In a cast-iron stove door, a 5 mm glass pane sits in a soft U-shaped gasket, and small clips hold it in. Something must spread the clips' pressure along the gasket on the hinge side; a separate piece covers the other side up to x = 177. Measure x from the fireplace's centre and y from the door's foot. The window runs from x = 27 to 308 and starts at y = 49; its top is an arc of radius 1,303 mm about (0, −920). The gasket covers 1 to 12 mm outside the window's edge. It is 11.4 mm thick when free and lies in a seat 10 mm deep. The clips' M4 screws stand on the seat's rim at (250, 30), (327, 105), (327, 300) and (252, 378); each clip is 18 × 21 mm. There is a left and a right door, so 3,000 are needed a year, in hot, dry surroundings.

Clips alone would press the gasket at four points and leave it loose between them. A flat band, 1 mm thick, bridges those gaps. It follows the window from 1 to 12 mm outside its edge, exactly over the gasket, and stays out of view.

At each screw the band widens into an ear with the clip's outline and a 4.5 mm hole. The ears bear on the rim of the seat, so tightening the screws stops there. The gasket is pressed from 11.4 to 10 mm, and the glass cannot be overloaded by a heavy hand.

The band begins at x = 179, which leaves 2 mm to its neighbour for growth. Two pieces also cut from less sheet than one closed ring.

Stainless 304 needs no paint beside the hot glass. I laser-cut it and fold nothing: a flat piece can be turned over, so one shape serves the left and the right door.

The model, in OpenSCAD:

```openscad
// Outer glass frame.

$fn = 96;

SHEET = 1;
DOOR_W = 356;
DOOR_H = 430;
ARCH_R = 1350;
ARCH_STEPS = 64;
LIGHT_X0 = 27;
LIGHT_X1 = 308;
LIGHT_FOOT = 49;
TOP_RAIL = 47;
GLASS_LAP = 10;
CLIP_L = 21;
CLIP_W = 18;
CLIP_R = 3;
CLIP_OUT = 19;
CLIP_TAIL = 5.5;
CLIP_HOLE = 4.5;
CLIPS_X = [90, 250];
CLIPS_Y = [105, 300];
CLIPS_ARCH = [3, 11];

function arch(x, drop = 0) =
    [x, DOOR_H - ARCH_R + sqrt(pow(ARCH_R - drop, 2) - x * x)];

// The door's arched window, grown all round.
module light(grow) {
    x0 = LIGHT_X0 - grow;
    x1 = LIGHT_X1 + grow;
    foot = LIGHT_FOOT - grow;
    drop = TOP_RAIL - grow;
    r = grow + 3;

    offset(r = r)
        offset(delta = -r)
            polygon([
                [x0, foot],
                [x1, foot],
                for (i = [0 : ARCH_STEPS])
                    arch(x1 + (x0 - x1) * i / ARCH_STEPS, drop)
            ]);
}

// On each clip's screw, with y toward the glass.
module clip_places() {
    for (x = CLIPS_X)
        translate([x, LIGHT_FOOT - CLIP_OUT])
            children();

    for (y = CLIPS_Y)
        translate([LIGHT_X1 + CLIP_OUT, y])
            rotate(90)
                children();

    for (angle = CLIPS_ARCH)
        translate([0, DOOR_H - ARCH_R])
            rotate(180 - angle)
                translate([0, TOP_RAIL - CLIP_OUT - ARCH_R])
                    children();
}

module clip() {
    difference() {
        translate([0, CLIP_L / 2 - CLIP_TAIL])
            offset(r = CLIP_R)
                square([CLIP_W - 2 * CLIP_R, CLIP_L - 2 * CLIP_R], center = true);
        circle(d = CLIP_HOLE);
    }
}

module frame() {
    difference() {
        union() {
            light(GLASS_LAP + 2);
            clip_places() clip();
        }
        light(1);
    }
}

x0 = DOOR_W / 2 + 1;
x1 = DOOR_W;

module half() {
    translate([x0, 0])
        square([x1 - x0, DOOR_H]);
}

linear_extrude(height = SHEET, center = true)
    intersection() {
        frame();
        half();
    }
```
